Design the removable half of a connecting rod's big end, for a pump crank at 1,725 rpm in splashed oil. The datum is the centre of the 37.93 mm journal, and the split runs through it. The rod's half is bored 38 mm and 22 mm wide, with M6 threads at ±25 mm. It offers a register with flanks at −29.5 and +30.5 mm, beside recesses 1.7 mm deep. The screws are M6 × 25 socket heads on 1.6 mm spring washers. Pumping force goes into the rod, so the cap only pulls the plunger back, with less than 200 N. The next rod is 34 mm along the shaft, and the casing's rear cover is 45 mm behind the crankshaft's axis. 24,000 are needed yearly.

With so little pull, the cap's real job is to keep the bore round and go back exactly where it was. Two lips, 1.5 mm deep, embrace the rod's 60 mm register with 0.02 mm of room on each side. The register sits 0.5 mm off centre, so a cap turned end for end won't go on. The lips stop 0.2 mm short of their recesses and the joint closes on its flat faces.

It is die cast in A380, milled between the lips and drilled. Then it is screwed to its rod, and the two are bored together and stay a pair.

The ring is 5 mm thick at the crown. The lugs are 14 mm high, which leaves the screws 25 − 1.6 − 14 = 9.4 mm of thread in the rod, about one and a half diameters. A 3 mm hole through the crown and grooves at the split let splashed oil reach the journal.

CAD program (CadQuery, mm):

```python
"""Rod cap. Two lips register it on its rod; the two are bored screwed together and stay a pair."""

import cadquery as cq

ROD_W = 22
ROD_RING = 24
BIG_END = 38
ROD_BOLT, LUG_W, LUG_H, LUG_END = 25, 12, 14, 33
REGISTER = (-29.5, 30.5)
REGISTER_PLAY = 0.02
LIP = 1.5
OIL_HOLE = 3
OIL_GROOVE = 0.8
STOCK = 0.5
DRAFT = 1.5


def big_end():
    """Half of the big end with its two bolt lugs, as cast, from the split toward +x."""
    ring = (
        cq.Workplane("XY")
        .polyline([(0, -ROD_W / 2), (ROD_RING - 0.3, -ROD_W / 2), (ROD_RING, 0), (ROD_RING - 0.3, ROD_W / 2), (0, ROD_W / 2)])
        .close()
        .revolve(360, (0, 0), (0, 1))
    )
    lug_outline = cq.Sketch().rect(2 * (LUG_H + STOCK), 2 * LUG_END).vertices().fillet(1)
    lugs = cq.Workplane("XZ").placeSketch(lug_outline).extrude(LUG_W / 2, both=True, taper=DRAFT)
    half = (
        cq.Workplane("YZ", origin=(-LIP - 2 * STOCK, 0, 0))
        .rect(4 * ROD_RING, 4 * ROD_RING)
        .extrude(2 * ROD_RING)
    )
    return ring.union(lugs).intersect(half)


def big_end_bore():
    """The bore, with a groove on each side of the split that lets oil in across its width."""
    tip = BIG_END / 2 + OIL_GROOVE
    grooves = (
        cq.Workplane("XZ")
        .pushPoints([(0, -tip + 3), (0, tip - 3)])
        .polygon(4, 2 * 3)
        .extrude(ROD_W, both=True)
    )
    return cq.Workplane("XZ").circle(BIG_END / 2).extrude(ROD_W, both=True).union(grooves)


lip_stock = (
    cq.Workplane("YZ", origin=(-LIP, 0, 0))
    .rect(4 * ROD_RING, 4 * ROD_RING)
    .extrude(-2 * LIP)
)
register = cq.Workplane("XY", origin=(-LIP, 0, sum(REGISTER) / 2)).box(
    2 * LIP, 2 * ROD_W, REGISTER[1] - REGISTER[0] + 2 * REGISTER_PLAY
)
oil_hole = cq.Workplane("YZ").circle(OIL_HOLE / 2).extrude(2 * ROD_RING)

bolts = [(0, -ROD_BOLT), (0, ROD_BOLT)]
bolt_holes = cq.Workplane("YZ").pushPoints(bolts).circle(6.6 / 2).extrude(2 * LUG_H)
bolt_seats = (
    cq.Workplane("YZ", origin=(LUG_H, 0, 0))
    .pushPoints(bolts)
    .circle(11.113 / 2)
    .extrude(5)
)

result = (
    big_end()
    .cut(lip_stock)
    .cut(register)
    .cut(big_end_bore())
    .cut(oil_hole)
    .cut(bolt_holes)
    .cut(bolt_seats)
)
```
